- Right-hand beam of a spraying drone's frame, joining the front and rear decks; 500 a year.
- Datum: the beam's middle; y toward the tail, z up.
- Deck plates lie above and below at both ends, 60 mm apart. Vertical M5 bolts, 3 mm outboard of the middle, at y ±172.2, ±211.8, ±242.2 and ±281.8.
- Tank: two M6 bolts in 9 mm sleeves cross the whole beam at y -95 and 35, z 18.
- Arm-clip bracket on the outer face: M5 cross bolts at (y -28.7, z 9.5) and (y -21.3, z -21.6).
- Motor leads run inside from deck to deck. Their plugs, 21.5 x 10.4 mm, enter from the inboard side near y ±264, z -6.
- Peak bending between the decks: 210 N m in the vertical plane.
- Outdoors, wet with spray.

Leads have to run inside and the decks fix the height at 60 mm, so a stock box tube does both jobs: 60 x 30 x 2 mm in 6061-T6, sawn to 578 mm, drilled in a jig and anodised.

At the tank's cross holes, which lie above the middle and shift the neutral axis 2.2 mm down, its section still gives about 4,400 mm³, so 210 N m makes some 48 MPa, far below yield.

Tightening a bolt across a hollow tube would crush it. The M5 holes are therefore 5.5 mm in one wall and 8.2 mm in the other, so that an 8 mm spacer sleeve slips in and takes the clamping force. The tank's holes are 9.2 mm in both walls, to let its sleeves through.

With the vertical bolts off centre, a 12 mm lane stays free beside their sleeves, and the 10.4 mm plug passes. A 32 mm port in the inner wall at each end lets plugs and leads in.

The model, in OpenSCAD:

```openscad
// Right rail.

$fn = 96;

ARM_Z = 538;  // axes of the side arms above the floor
SWEEP = 15;  // side arms, forward or aft of abeam
PIN_LEAN = 14;  // front arms fold upward, rear arms downward, so that they pass each other
SIDE_FOLD = 105;
FRAME_GAP = 60;
RAIL_X = 167;
RAIL_W = 30;
RAIL_WALL = 2;
RAIL_HALF = 289;
RAIL_BOLT_X = 170;  // the bolts stand off centre, and leave a 12 mm lane in the rail for an XT90 plug
RAIL_PORT_Y = 264;
RAIL_PORT_Z = 532;
RAIL_PORT_D = 32;
M5_SLEEVE = [5.3, 8];  // they keep the bolts from crushing the rails
M6_SLEEVE = [6.4, 9];
GEAR_Y = 35;
LEG_TOP = [158, 227];
LEG_LEAN = 8.7;
LEG_RAKE = 14;
TANK_BOLTS = [-95, 35];
TANK_BOLT_Z = 556;
CLIP_Y = -25;
STAY_SCREW = 16;
CLEAR_M5 = 5.5;
eps = 0.01;

LEG_SLOPE = [tan(LEG_LEAN), tan(LEG_RAKE) / cos(LEG_LEAN)];
SOCKET_SCREW_Y = round(100 * (RAIL_BOLT_X - LEG_TOP[0]) * LEG_SLOPE[1] / LEG_SLOPE[0]) / 100;
RAIL_BOLT_Y = [for (s = [-1, 1], t = [-1, 1]) LEG_TOP[1] + s * GEAR_Y + t * SOCKET_SCREW_Y];

// Slope of a side arm when it lies along the body
CLIP_LEAN = atan2(sin(SIDE_FOLD) * sin(PIN_LEAN),
                  cos(SWEEP) * sin(SIDE_FOLD) * cos(PIN_LEAN) - sin(SWEEP) * cos(SIDE_FOLD));
CLIP_Z = ARM_Z + CLIP_Y * tan(CLIP_LEAN);

side = -1;


module rounded_rectangle(w, h, r) {
    offset(r = r) square([w - 2 * r, h - 2 * r], center = true);
}

// A hole through one wall, from its outer face inward
module bore(at, turn, d) {
    translate(at) rotate(turn) translate([0, 0, -eps])
        cylinder(d = d, h = 2 * RAIL_WALL + eps);
}

// s = 1: the wall that faces the body, s = -1: the outer wall
module side_bore(s, y, z, d) {
    bore([-s * side * RAIL_W / 2, y, z - ARM_Z], [0, 90 * s * side, 0], d);
}

// up = 1: the top wall, up = -1: the bottom wall
module bolt_bores(up, d) {
    for (s = [-1, 1], y = RAIL_BOLT_Y)
        bore([side * (RAIL_BOLT_X - RAIL_X), s * y, up * FRAME_GAP / 2], [90 + 90 * up, 0, 0], d);
}

module rail_holes() {
    bolt_bores(1, CLEAR_M5);
    bolt_bores(-1, M5_SLEEVE[1] + 0.2);

    for (t = [-1, 1]) {
        y = CLIP_Y - t * STAY_SCREW * sin(CLIP_LEAN);
        z = CLIP_Z + t * STAY_SCREW * cos(CLIP_LEAN);
        side_bore(1, y, z, M5_SLEEVE[1] + 0.2);
        side_bore(-1, y, z, CLEAR_M5);
    }

    for (y = TANK_BOLTS, s = [-1, 1])
        side_bore(s, y, TANK_BOLT_Z, M6_SLEEVE[1] + 0.2);

    for (s = [-1, 1])
        side_bore(1, s * RAIL_PORT_Y, RAIL_PORT_Z, RAIL_PORT_D);
}

module rail() {
    difference() {
        rotate([90, 0, 0])
            linear_extrude(height = 2 * RAIL_HALF, center = true)
                difference() {
                    rounded_rectangle(RAIL_W, FRAME_GAP, RAIL_WALL + 0.5);
                    rounded_rectangle(RAIL_W - 2 * RAIL_WALL, FRAME_GAP - 2 * RAIL_WALL, 0.5);
                }
        rail_holes();
    }
}

rail();
```
